Each boom of a drone hangs under the wing on two M8 bolts. This part is the bolt's anchor inside the wing, where no spanner reaches.

1. Two parallel ribs, each 6 mm thick, stand 30 mm apart between their middles. The bolt comes up midway between them. Each rib has a 16.15 mm square hole for the part, level with the other.
2. A tubular post, 22 mm across, surrounds the bolt and presses against the part's underside.
3. The bolt's end reaches 14 mm above the post's top.
4. The load is up to 2.4 kN upward from the post, or 1.9 kN downward from the bolt, and it alternates in flight.
5. The part must not turn while the bolt is tightened, and must outlast many removals.
6. Make 120 a year.

A square bar through two square holes can't turn, so the ribs themselves hold it against the bolt's torque. I saw it from 16 mm square 7075-T6 bar and tap it right through the middle for a steel wire insert, M8 x 12 mm; nothing else needs cutting. Extruded bar may be 0.2 mm oversize and jam in the holes, so it must be drawn bar, 16 mm at most.

The length is 36 mm, which ends flush with the outer faces of both ribs and uses their full 6 mm. With 0.15 mm of play it slides in from the side and is bonded there.

It works as a short beam. A load of 2.4 kN in the middle of a 30 mm span gives 18 N m. The insert's own thread is 9.6 mm across and leaves 6.4 x 16 mm of section, 273 mm³, so the stress is 66 MPa against a yield near 480. As the load alternates, fatigue is the sterner test. The post presses on average 5 mm to either side of the middle, which leaves 1.2 kN x 10 mm, or 12 N m, and 44 MPa; the downward load gives about as much. The hole's edge raises that about 2.1 times, to 92 MPa, and 7075-T6 bears some 159 MPa for 500 million reversals. The cheaper 6061-T6 bears some 97. Both are averages for polished test bars, so 6061 would be too close. Each rib carries 1.2 kN on 16 x 6 mm, about 12 MPa.

A plain M8 thread would engage 14 mm of the bolt, but frequent removal wears bare aluminium, and the part is bonded into the wing. That is why the bolt runs in a steel insert; it should still go in clean. The insert is wound in from below until it lies 1 mm inside the underside, and its tang is broken off before the part is bonded. It ends 13 mm up and the bolt reaches 14, so the bolt engages all 12 mm, or 1.5 diameters, which is enough in aluminium.

CAD program (build123d, mm):

```python
"""Nut block, from 7075-T6 bar."""

from build123d import *

NUT_BLOCK = 16
RIB_PAIR = 15
RIB_PAIR_T = 6
INSERT_D = 9.6  # outer thread of a steel wire insert M8 x 12
UP = (0, 0, 1)
LOW = (Align.CENTER, Align.CENTER, Align.MIN)
CUT = Mode.SUBTRACT


def rod(start, along, d, length):
    return Solid.make_cylinder(d / 2, length, Plane(start, z_dir=along))


def drilled(holes):
    """Holes (start, direction, diameter, depth) as solids to cut away."""
    return [rod(*hole[:4]) for hole in holes]


def nut_block_holes():
    return [((0, 0, 0), UP, INSERT_D, NUT_BLOCK + 1, "tap")]


with BuildPart() as nut:
    Box(2 * RIB_PAIR + RIB_PAIR_T, NUT_BLOCK, NUT_BLOCK, align=LOW)
    add(drilled(nut_block_holes()), mode=CUT)

result = nut.part
```
